- Job: hold the supply cable of a display stand, so that a tug by hand on its free end doesn't reach the plug inside.
- Datum: the point on the stand's flat floor under the cable's middle, with the cable running along X.
- Cable: round and black, 4.1 mm over a soft jacket. It lies directly on the floor.
- Floor: an aluminium ramp, 21 mm wide across the cable and 4 mm thick, with M3 threads right through it at y = ±6 mm.
- The cable must not be cut or sharply pinched.
- Indoor use, inside the stand's column; fitted once, from above.
- 300 a year.

The clamp has to grip a soft jacket against a flat floor, using two threads 12 mm apart. A small bridge does this. Its channel is 4.1 mm wide, like the cable, but only 3.6 mm deep, so screwing it down squeezes the jacket by 0.5 mm. The channel's roof is rounded at 2 mm to follow the cable and spread the pressure.

The block is 19 mm long, inside the 21 mm ramp, and 7 mm wide along the cable. At 5.5 mm high it keeps 1.9 mm over the channel, and an M3 × 10 screw still uses all 4 mm of thread in the floor. The 3.4 mm holes leave 2.25 mm of wall beside the channel.

At 300 a year a mould isn't worth making for so small a block. Sintered PA12 is tough enough, and it is printed without supports.

The part in CadQuery (millimetres):

```python
"""Cable clamp."""

import cadquery as cq

CABLE_D = 4.1
CLAMP_PITCH = 12
CLAMP_H = 5.5
CLAMP_SQUEEZE = 0.5

channel = (
    cq.Workplane("XY", origin=(0, 0, -3))
    .box(8, CABLE_D, 3 + CABLE_D - CLAMP_SQUEEZE, centered=(True, True, False))
    .edges("|X")
    .fillet(2)
)

clamp = (
    cq.Workplane("XY")
    .box(7, 19, CLAMP_H, centered=(True, True, False))
    .edges("|Z")
    .fillet(3)
    .cut(channel)
    .faces(">Z")
    .workplane(origin=(0, 0, 0))
    .rarray(1, CLAMP_PITCH, 1, 2)
    .hole(2 * 1.7)
)

result = clamp
```
